- Upper shell of a round robot vacuum, 160 mm in radius. Datum: floor under its centre, x right, y forward, z up; mm.
- Chassis: six towers with 6.5 sockets at z 52 and 3.2 holes, at (±58, 103), (±148, −13), (±104, −92).
- Round lid, 274 across, top at z 70, fitted without tools; the bead inside its skirt has radius 134.75 at z 64.1 to 64.6.
- Bumper in front, sliding back 4; its ends meet the flanks at y 10, slanting 25°.
- Rear bin, 174.6 wide, up to z 62.8; its sprung hook reaches z 64.3, rear face at y −152.8.
- Right flank, 10.7° behind x: rocker switch (hole 8.7 x 13.2, z 31.5) and jack (hole 8, z 54).
- Start button at y 94; its board's top lies at z 61.5, with screws at y 64 and 124.
- Light ring round the button, held under the lid by a flange 47.6 long (in y), 23.6 wide and 1.5 thick.
- Wheel covers: top at z 52.3, each with a window at x ±104.1 to ±120.7, y −34 to 18.5, through which the tyre reaches up to z 62.
- Bin bay in the chassis: side walls just outside x ±88, up to z 58. The bin sensor's board stands beside the left one, at x −95, y −72, up to z 38.5.
- Exhaust leaves through both flanks.
- A hand presses the middle with 100 N. Below lie the duct (z 57) and the bin's lid (z 60.5).
- 100,000 a year.

A hand's 100 N falls on a wide, flat roof, so the deck is 3 mm thick with 1.7 mm ribs every 20 mm. One rib stands on the duct, and others end 0.2 mm above the bin's lid, so both help to carry the load.

It is moulded in PC-ABS V0, which is tough and flame-rated. Six bosses stand in the chassis's sockets and take tapping screws from below.

The lid snaps under six barbs that stand out 0.65 mm from the deck's edge, 0.4 mm past its bead. A window under each barb lets the mould's core form it without a slide. A 9 mm spigot centres the lid.

Each flank has 13 vent slots. They run parallel to the axis of the switch panel rather than radially, so one slide on the right forms slots and panel together.

The flanks end at y −3, which leaves 13 mm before the bumper's ends, far more than its 4 mm of travel. At the rear a rib behind the bin's hook holds the bin in.

The model, in build123d:

```python
"""Top shell."""

import math
from functools import cache
from build123d import *

def polar(r, angle, at=(0, 0)):
    return at[0] + r * math.cos(math.radians(angle)), at[1] + r * math.sin(math.radians(angle))


def pair(*spots):
    """Each spot on the right, then its twin on the left."""
    return [(side * x, y) for x, y in spots for side in SIDES]


def lean(height, angle=None):
    """How far a drafted wall moves over its height."""
    return height * math.tan(math.radians(angle or DEEP))


SIDES = (1, -1)  # right, left
DRAFT, DEEP = 1, 0.6  # draft of short and of deep walls
WALL = 2.5
PILOT = 2.3
BOSS = 6.5
SMALL_PILOT = 1.7
SMALL_BOSS = 5
BODY_R, HEIGHT = 160, 70
RIM_R = 144
RIM_Z = 68
GROOVE_Z = 63
SKIRT_Z = 18
DECK_R, DECK_Z, DECK_TOP, SPIGOT_D, SPIGOT_H = 134.5, 64.5, HEIGHT - WALL, 9, 0.8  # the deck under the lid
RIB_Z, RIB_T, RIB_PITCH = 62.8, 1.7, 20  # its ribs
CLIP_ANGLES, CLIP_W = range(30, 390, 60), 12  # lid clips
SHELL_END = -3
END_SLANT = 25
TOWERS, TOWER_Z = pair((58, 103), (148, -13), (104, -92)), 52  # shell screws
BUTTON_Y = 94
RING_SIZE = (44, 20)
BUTTON_SIZE = (36, 12)
BUTTON_SCREWS = [(0, BUTTON_Y - 30), (0, BUTTON_Y + 30)]
BUTTON_BOARD_Z = 59.9
VENT_ANGLE, VENT_SLOT, VENT_PITCH, VENT_ROWS = -31.5, (9.8, 1.6), 11.4, [(34.5, 4), (40.5, 5), (46.5, 4)]  # height, count
PANEL_ANGLE, SWITCH_Z, SWITCH_R, JACK_Z, JACK_R = -10.7, 31.5, 155.5, 54, 156.2
SWITCH_RECESS, JACK_RECESS = (13.5, 22.5), (15.5, 17.5)
AXLE_Y = -8
WHEEL_R = 31
ARM_X = 121
ARM_R = (16.5, 19.3)
HOOD_X = (101.5, 112.6, 139.3)
HOOD_Z = WHEEL_R + ARM_R[1]
TYRE_WINDOW = (HOOD_X[0] + 2.6, ARM_X - 0.3, AXLE_Y - 26, AXLE_Y + 26.5)
FAN = (-44, 39)
DUCT_Z = (42, 54.5, 57)
BIN_Y = -51
BIN_LID_Z = 60.5
BIN_RIM_Z = 62.8
HOOK_Y = -152.8
BAY_X = 88
BAY_Z = 58
BIN_SENSOR = (-95, -72, 34)
DROP_SIZE = (18, 9)
BOARD_T = 1.6


def discs(d, *spots):
    with BuildSketch() as s:
        with Locations(*(spots or [(0, 0)])):
            Circle(d / 2)
    return s.sketch


def outline(points, r=0):
    with BuildSketch() as s:
        Polygon(*points, align=None)
        if r:
            fillet(s.vertices(), r)
    return s.sketch


def rect(x0, x1, y0, y1, r=0):
    (x0, x1), (y0, y1) = sorted((x0, x1)), sorted((y0, y1))
    return outline([(x0, y0), (x1, y0), (x1, y1), (x0, y1)], r)


def plate(w, h, at=(0, 0), r=0):
    return rect(at[0] - w / 2, at[0] + w / 2, at[1] - h / 2, at[1] + h / 2, r)


def pill(length, width, at=(0, 0), angle=0):
    with BuildSketch() as s:
        with Locations(at):
            SlotOverall(length, width, rotation=angle)
    return s.sketch


def sector(r0, r1, a0, a1):
    with BuildSketch() as s:
        with BuildLine():
            for r in (r0, r1):
                ThreePointArc(polar(r, a0), polar(r, (a0 + a1) / 2), polar(r, a1))
            for a in (a0, a1):
                Line(polar(r0, a), polar(r1, a))
        make_face()
    return s.sketch


def both(*sketches):
    """The sketches and their mirror images on the left."""
    return [twin for s in sketches for twin in (s, s.mirror(Plane.YZ))]


def radial(angle):
    """A sketch plane whose normal points outward at this angle, with its y upward."""
    return Plane((0, 0, 0), x_dir=(*polar(1, angle + 90), 0), z_dir=(*polar(1, angle), 0))


def prism(sketches, z0, z1, taper=DRAFT, on=Plane.XY):
    """The sketches extruded from z0 to z1, narrowing by the draft on the way."""
    solids = []
    for face in (f for s in (sketches if isinstance(sketches, list) else [sketches]) for f in s.faces()):
        with BuildPart() as tool:
            extrude(Pos(0, 0, z0) * face, amount=abs(z1 - z0), dir=(0, 0, z1 - z0))
            if taper:
                draft([f for f in tool.faces() if abs(f.normal_at().Z) < 1e-6], Plane((0, 0, z0), z_dir=(0, 0, z1 - z0)), taper)
        solids.append(on.location * tool.part.solid())
    return solids


def pad(sketches, z0, z1, taper=DRAFT, on=Plane.XY):
    add(prism(sketches, z0, z1, taper, on))


def pocket(sketches, z0, z1, taper=DRAFT, on=Plane.XY):
    add(prism(sketches, z0, z1, taper, on), mode=Mode.SUBTRACT)


def bore(d, spots, z0, z1, lead=0, on=Plane.XY):
    """Holes from their mouth at z0 to z1, with a lead-in chamfer. The pilots for ST2.2 and ST2.9 have draft."""
    way, draft_r = math.copysign(1, z1 - z0), lean(abs(z1 - z0) / 2) if d in (PILOT, SMALL_PILOT) else 0
    r = d / 2 + draft_r
    mouth = [(r + lead, z0), (r, z0 + way * lead)] if lead else [(r, z0)]
    tool = turned([(0, z0), *mouth, (d / 2 - draft_r, z1), (0, z1)])
    add([on.location * Pos(*spot) * tool for spot in spots], mode=Mode.SUBTRACT)


def turned(points, a0=0, a1=360):
    """The profile (r, z, and a corner radius if it has one) revolved about z."""
    with BuildPart() as tool:
        with BuildSketch(Plane.XZ.rotated((0, 0, a0))) as s:
            Polygon(*(p[:2] for p in points), align=None)
            for r, z, *corner in points:
                if corner:
                    fillet(s.vertices().sort_by_distance((r, z, 0))[0], corner[0])
        revolve(axis=Axis.Z, revolution_arc=a1 - a0)
    return tool.part.solid()


def spin(points, a0=0, a1=360, mode=Mode.ADD):
    add(turned(points, a0, a1), mode=mode)


PANEL = radial(PANEL_ANGLE)


def end_y(y, x):
    """The slanting end of shell or bumper that meets the flank at y."""
    return y + (BODY_R - x) * math.tan(math.radians(END_SLANT))


def behind(y, reach=175):
    """All that lies behind the two slanting ends."""
    return outline([(reach, end_y(y, reach)), (130, end_y(y, 130)), (-130, end_y(y, 130)), (-reach, end_y(y, reach)), (-reach, -reach), (reach, -reach)])


def vent_slots(side):
    """The slots of one flank. They lie along the switch panel's axis, as the mould's slides do"""
    slide, middle, slots = PANEL_ANGLE + 90 - 90 * side, 90 + side * (VENT_ANGLE - 90), []
    for z, count in VENT_ROWS:
        for k in range(count):
            depth, across = polar(BODY_R, middle - slide + math.degrees((k - (count - 1) / 2) * VENT_PITCH / BODY_R))
            slots += prism(pill(VENT_SLOT[0] * depth / BODY_R, VENT_SLOT[1] + 0.1, (across, z)), depth + 5, depth - 12, DEEP, radial(slide))
    return slots


def switch_hole():
    return plate(8.7, 13.2, (0, SWITCH_Z))  # KCD11 rocker cut-out


@cache
def make_top_shell():
    ceiling, groove_under = RIM_Z - WALL, GROOVE_Z - 2
    with BuildPart() as p:
        spin([(0, DECK_TOP), (DECK_R - 0.05, DECK_TOP), (DECK_R, GROOVE_Z), (RIM_R, GROOVE_Z), (RIM_R + 0.1, RIM_Z, 0.6), (BODY_R - 0.55, RIM_Z, 1.2), (BODY_R, SKIRT_Z),
              (BODY_R - 3, SKIRT_Z), (BODY_R - 3.55, ceiling), (RIM_R + 2.6, ceiling), (RIM_R + WALL, groove_under), (DECK_R - 2.5, groove_under), (DECK_R - 2.6, DECK_Z), (0, DECK_Z)])
        pad(discs(SPIGOT_D), DECK_TOP, DECK_TOP + SPIGOT_H, 5)  # centres the lid
        # Walls close the two ends; ahead of them only a ledge is left under the bumper
        pad(both(outline([(150.4, end_y(SHELL_END - 2.4, 150.4)), (158.6, end_y(SHELL_END - 2.4, 158.6)), (158.6, 12), (150.4, 12)])), ceiling, SKIRT_Z, DEEP)
        pocket(plate(340, 340) - behind(SHELL_END) - discs(2 * RIM_R - 1), RIM_Z, SKIRT_Z - 1, DEEP)
        pad([sector(RIM_R - 2, RIM_R + 2.4, 0, 180), *both(sector(RIM_R - 2, RIM_R + 6, 0, 22) - behind(SHELL_END + 0.3))], groove_under, GROOVE_Z, 0)
        # Mouth of the bin bay, and the catch for its latch
        pocket(rect(-BAY_X - 0.2, BAY_X + 0.2, -170, -120) - discs(300), SKIRT_Z - 1, BIN_RIM_Z + 0.4, DEEP)
        pad(rect(-12, 12, HOOK_Y - 2.4, HOOK_Y - 0.15), ceiling, BIN_RIM_Z - 0.3, 0)
        # Switch recess and jack recess in the right flank
        pad(Rot(0, 0, PANEL_ANGLE) * rect(153.3, 158.4, -10, 10), ceiling, SKIRT_Z, DEEP)
        pocket(plate(*SWITCH_RECESS, (0, SWITCH_Z), 0.6), BODY_R + 1, SWITCH_R, on=PANEL)
        pocket(plate(*JACK_RECESS, (0, JACK_Z), 0.6), BODY_R + 1, JACK_R, on=PANEL)
        pocket([switch_hole(), discs(8, (0, JACK_Z))], 157, 152, 0, PANEL)
        add(vent_slots(1), mode=Mode.SUBTRACT)
        add(vent_slots(-1), mode=Mode.SUBTRACT)  # left vent
        # Barbs for the lid, each over a window
        for angle in CLIP_ANGLES:
            half = math.degrees(CLIP_W / 2 / DECK_R)
            pocket(sector(DECK_R - 0.05, DECK_R + 1.2, angle - half - 0.2, angle + half + 0.2), 64.8, groove_under - 1, 0)
            spin([(DECK_R - 0.5, 64.8), (DECK_R + 0.65, 64.8), (DECK_R + 0.65, 65.2), (DECK_R - 0.5, DECK_TOP)], angle - half, angle + half)
        # Seat of the light ring
        pocket(pill(RING_SIZE[0] + 4, RING_SIZE[1] + 4, (0, BUTTON_Y), 90), DECK_TOP, DECK_TOP - 1.5, 0)
        pocket(pill(BUTTON_SIZE[0] + 4, BUTTON_SIZE[1] + 4, (0, BUTTON_Y), 90), DECK_TOP, DECK_Z, 0)
        # Ribs under the deck, and walls down to the wheel covers that shut the tyres' dirt out of the body
        x0, x1, y0, y1 = TYRE_WINDOW
        wells, well_rooms = (both(rect(x0 - more, x1 + more, y0 - more, y1 + more, more + 0.5)) for more in (2.8, 0.6))
        places = [(k + 0.5) * RIB_PITCH for k in range(-6, 6)]
        grid = Sketch() + [plate(RIB_T, 2 * DECK_R, (x, 0)) for x in places] + [plate(2 * DECK_R, RIB_T, (0, y)) for y in places]
        pad((grid & discs(2 * DECK_R - 3)) - [plate(RIB_PITCH - RIB_T, 70, (0, BUTTON_Y)), *well_rooms], DECK_Z, RIB_Z, 0)
        pad([well - room for well, room in zip(wells, well_rooms)], DECK_Z, HOOD_Z + 2.2, DEEP)
        # Bosses, and ribs that hold down the duct and the bin sensor
        pad(discs(BOSS, *TOWERS[:2]), DECK_Z, TOWER_Z)
        pad(discs(BOSS, *TOWERS[2:4]), ceiling, TOWER_Z)
        pad(discs(BOSS, *TOWERS[4:]), groove_under, TOWER_Z)
        bore(PILOT, TOWERS[:4], TOWER_Z, RIB_Z, 0.4)
        bore(PILOT, TOWERS[4:], TOWER_Z, groove_under, 0.4)
        pad(discs(SMALL_BOSS, *BUTTON_SCREWS), DECK_Z, BUTTON_BOARD_Z + BOARD_T)
        bore(SMALL_PILOT, BUTTON_SCREWS, BUTTON_BOARD_Z + BOARD_T, DECK_TOP, 0.3)
        pad(plate(14, 1.5, FAN), DECK_Z, DUCT_Z[2])
        pad(plate(6, 2.6, (BIN_SENSOR[0] - 1, BIN_SENSOR[1])), DECK_Z, BIN_SENSOR[2] + DROP_SIZE[1] / 2 + 0.1, DEEP)
        pad(both(rect(19, 21, -122, -30), rect(59, 61, -110, -40)), DECK_Z, BIN_LID_Z + 0.2, DEEP)  # guide the bin
        pad(both(rect(BAY_X + 0.4, BAY_X + 2.6, -96, BIN_Y + 2)), DECK_Z, BAY_Z + 0.2, DEEP)  # close the bay at its sides
    return p.part


result = make_top_shell()
```
